- Carries the two pivot seats of a wheel rocker on the chassis of a 1,000 kg warehouse robot, and sets the wheel's direction.
- Datum: the middle of the pivot, x outward, y forward.
- Seats: feet 20 mm (x) by 64 mm (y), centred at x ±41.7. Each has 11 mm screw holes at y ±22 and an 8 mm dowel at y 0. The pivot's axis is 36 mm over the feet.
- Inboard, the chassis side web's outer face is at x -118. A 10 mm gusset stands on the pad from there to x -65.
- Below is a 5 mm base plate, open under each screw and dowel.
- Load: the rocker pulls the seats up with as much as 7.2 kN.
- The chassis is welded, and may warp; both feet must still sit flat.
- 1,200 a year.

The pull is upward, so the screws need real thread, and the pad must reach the web. Bending there is 7.2 kN × 118 mm = 850 N m. An 80 x 15 mm section alone would see 283 MPa, so gusset and base plate have to share it.

I laser-cut the pad from 15 mm S355, 174 x 80 mm, and weld it in. Then 1 mm is faced off a land 112 mm wide, which takes both feet with 4 mm to spare at each side. The gusset stands on the part that stays unfaced, 9 mm clear of the land.

Four M10 threads run through the remaining 14 mm, each carrying 1.8 kN. Two holes reamed to 7.98 mm hold the dowels by a press fit. Facing and reaming after welding takes the weld's warp out of the wheel's direction.

The model, in CadQuery:

```python
"""Seat pad. Drawn about the pivot in x and y, with z from the pad's underside, 50 under the pivot's axis; turned round for the left side. Two dowels set the wheel's toe."""

import cadquery as cq

SIDES = (1, -1)
PLAY = 0.2


def grid(dx, dy):
    return [(i * dx / 2, j * dy / 2) for i in SIDES for j in SIDES]


WEB_X = 205
WEB_T = 10
WEB_OUT = WEB_X + WEB_T
FACED_T = 15
SKIM = 1
SEAT_LAND = 112
SEAT_PAD_Y = 40
ROCKER_X = 333
PIVOT_D = 25
BOSS_L = 60
SEAT_T = 20
SEAT_SCREW = 22
DOWEL_HOLE = 7.98
BUSH = {20: (23, 16.5, 30, 1.5), 25: (28, 21.5, 35, 1.5), 30: (34, 26, 42, 2)}  # seat, length, flange, wall
SEAT_OFF = BOSS_L / 2 + BUSH[PIVOT_D][3] + PLAY + SEAT_T / 2

SEAT_TAPS, SEAT_DOWELS = grid(2 * SEAT_OFF, 2 * SEAT_SCREW), [(s * SEAT_OFF, 0) for s in SIDES]

skim = cq.Workplane("XY", origin=(0, 0, FACED_T - SKIM)).box(
    SEAT_LAND, 2 * SEAT_PAD_Y, SKIM, centered=(True, True, False)
)

pad = (
    cq.Workplane("XY", origin=(WEB_OUT - ROCKER_X, 0, 0))
    .box(SEAT_LAND / 2 - (WEB_OUT - ROCKER_X), 2 * SEAT_PAD_Y, FACED_T, centered=(False, True, False))
    .cut(skim)
    .faces(">Z")
    .workplane(origin=(0, 0, FACED_T))
    .pushPoints(SEAT_TAPS)
    .hole(10)
    .pushPoints(SEAT_DOWELS)
    .hole(DOWEL_HOLE)
)

result = pad
```
